- Gives lift high up on one side of a pool robot so that it sinks the right way up.
- Needed: at least 0.9 N of displaced water.
- Datum: the lower end of a 6.2 mm round boss that hangs from the shell. It takes one screw with a 9 mm washer from below.
- A fin of the shell, 1.5 mm thick and 50 mm long, runs fore and aft over the boss. Its lower edge is 10 mm above the datum, and it is there to stop the part turning.
- Room: 16 mm above the datum and 26 below; 22 mm outboard and 37 inboard; 47 mm toward the nose and 44 toward the tail.
- Submerged to 2.5 m, in chlorinated water.
- Two per robot, 60,000 a year.

Lift is simply volume, so I fill about half the space with a block of closed-cell foam, which can't flood if it is nicked as a hollow float would. At 84 x 38 x 38 mm, less holes and rounded corners, it displaces about 110 cm³, or 1.08 N. The foam must be a stiff grade that loses less than a tenth of its volume under the 25 kPa at 2.5 m, which leaves at least 0.97 N. A limp one could lose a fifth and give only 0.87 N, which is too little.

The block reaches 15 mm above the boss's end and 23 mm below it. A 6.5 mm hole slips over the boss. Below that it opens to 12 mm, so the 9 mm washer and a screwdriver can enter. The washer bears on the step between the two holes and holds the foam there while the screw tightens on the boss, so the foam isn't crushed.

A slot 5 mm deep in the top fits over the fin and keeps the block square with only one screw.

It is foamed to shape in a closed mould, parted at its flat top. The sides taper 1.5 degrees and the lower edges are rounded for release.

CAD program (CadQuery, mm):

```python
"""Float. Rights the cleaner as it sinks. A fin of the shell keys it. The origin is the middle of the flat top, 15 mm above the boss's lower end"""

import math
import cadquery as cq

DRAFT = 1
FLOAT_AT, FLOAT_SIZE, FLOAT_SEAT_Z, FLOAT_KEY = (101, -22, 103), (38, 84, 38), 88, (1.5, 50, 5)
BOSS = 6.2


def tan(angle):
    return math.tan(math.radians(angle))


def peg(d, z0, z1, draft=DRAFT):
    """A boss or core pin: d across at z0, widening by its draft toward z1."""
    h = abs(z1 - z0)
    return cq.Solid.makeCone(d / 2, d / 2 + h * tan(draft), h, cq.Vector(0, 0, z0), cq.Vector(0, 0, z1 - z0))


def slab(w, l, r, z0, z1, draft=DRAFT):
    """A rib, pad or pocket: w by l with corners r at z0, widening by its draft toward z1."""
    sections = []
    for z, more in ((z0, 0), (z1, abs(z1 - z0) * tan(draft))):
        section = cq.Sketch().rect(w + 2 * more, l + 2 * more)
        if r:
            section = section.vertices().fillet(r + more).reset()
        sections.append(section.moved(cq.Location(cq.Vector(0, 0, z))))
    return cq.Workplane("XY").placeSketch(*sections).loft(ruled=True)


def float_keyway():
    w, l, deep = FLOAT_KEY
    return slab(w + 0.2, l + 0.6, 0, -deep, 0)


w, l, h = FLOAT_SIZE
seat = FLOAT_SEAT_Z - FLOAT_AT[2]
result = (
    slab(w - 2, l - 2, 8, -h, 0, 1.5)
    .faces("<Z")
    .edges()
    .fillet(3)
    .cut(cq.Workplane(obj=peg(BOSS + 0.3, seat, 0)))
    .cut(cq.Workplane(obj=peg(12, seat, -h, 1.5)))
    .cut(float_keyway())
)
```
